The handlebar of a roadster is carried by a post that slides into the steering column and can be locked or released from above with one bolt. Heights are from the column's top.

- Column: 22.4 mm bore. Its outside is threaded down to −30 mm, and a liner blocks the bore below −98 mm.
- Handlebar lug: 22.5 mm socket, mouth at +102 mm, floor at +126 mm; joined for good.
- Locking: an M8 bolt down the middle draws up a cone, 16 mm long, tapering from 21 to 17 mm. The post's foot must spread on it and grip the column.
- Load: 400 N fore and aft, 200 mm above the column's top.
- Outdoors, with a bright finish.
- 100,000 a year.

Standard 22.225 mm tube slides in the column with 0.09 mm to spare all round, so it needs little spreading to grip. The bending is greatest at the column's mouth: 400 × 200 = 80 N·m. With a 1.6 mm wall the section modulus is 499 mm³ and the stress 160 MPa, which S355 carries with a factor of two.

The length is 205 mm. It fills the lug's 24 mm socket and reaches 79 mm into the column, leaving the cone 11 mm above the liner.

A 2 mm slit cut across the foot, 35 mm long, divides it into two halves that the cone can push apart. The slit ends 14 mm below the column's thread, so the spreading acts on plain tube and not on the thinned, threaded part. The tube is sawn, marked, slit, brazed into its lug and then chromed.

On a plain tube nothing shows the least depth in the column: a rider who slackens the bolt can raise the bar until too little post is held, and it may break or pull out. So a line is rolled into the right side, 23 mm long, 0.2 mm deep and 66 mm above the foot, and it must stay hidden in the column. The column's locknut stands 0.9 mm above the mouth, so when the whole line just shows, 65 mm of post are still in the column and the 35 mm slit still stays below the 30 mm of thread.

The line is on the side because fore-and-aft bending pulls hardest at the front and back. With the bar raised that far, the load stands 14 mm higher: 400 × 214 = 85.6 N·m. The line leaves a section modulus of 484 mm³, so the stress is 177 MPa, still a factor of two.

CAD program (CadQuery, mm):

```python
"""Stem, Z up from its foot, which stands 79 mm below the column's top; X to the rider's right."""

import cadquery as cq

SLIT = 2
STEM_D, STEM_WALL, STEM_LENGTH = 22.225, 1.6, 205
STEM_SLIT = 35
MARK_AT, MARK_HIGH, MARK_DEEP, MARK_SPAN = 66, 1, 0.2, 19.2  # span: straight across, 23 mm around the tube

stem = (
    cq.Workplane("XY")
    .circle(STEM_D / 2)
    .circle(STEM_D / 2 - STEM_WALL)
    .extrude(STEM_LENGTH)
)

# the slit runs past the tube on both sides
slit = cq.Workplane("XY").rect(SLIT, 2 * STEM_D).extrude(STEM_SLIT)

# the line for the least depth in the column, on the right side only
ring = (
    cq.Workplane("XY", origin=(0, 0, MARK_AT))
    .circle(STEM_D / 2 + 1)
    .circle(STEM_D / 2 - MARK_DEEP)
    .extrude(MARK_HIGH)
)
right_side = cq.Workplane("XY").center(STEM_D / 2, 0).rect(STEM_D, MARK_SPAN).extrude(STEM_LENGTH)
mark = ring.intersect(right_side)

result = stem.cut(slit).cut(mark)
```
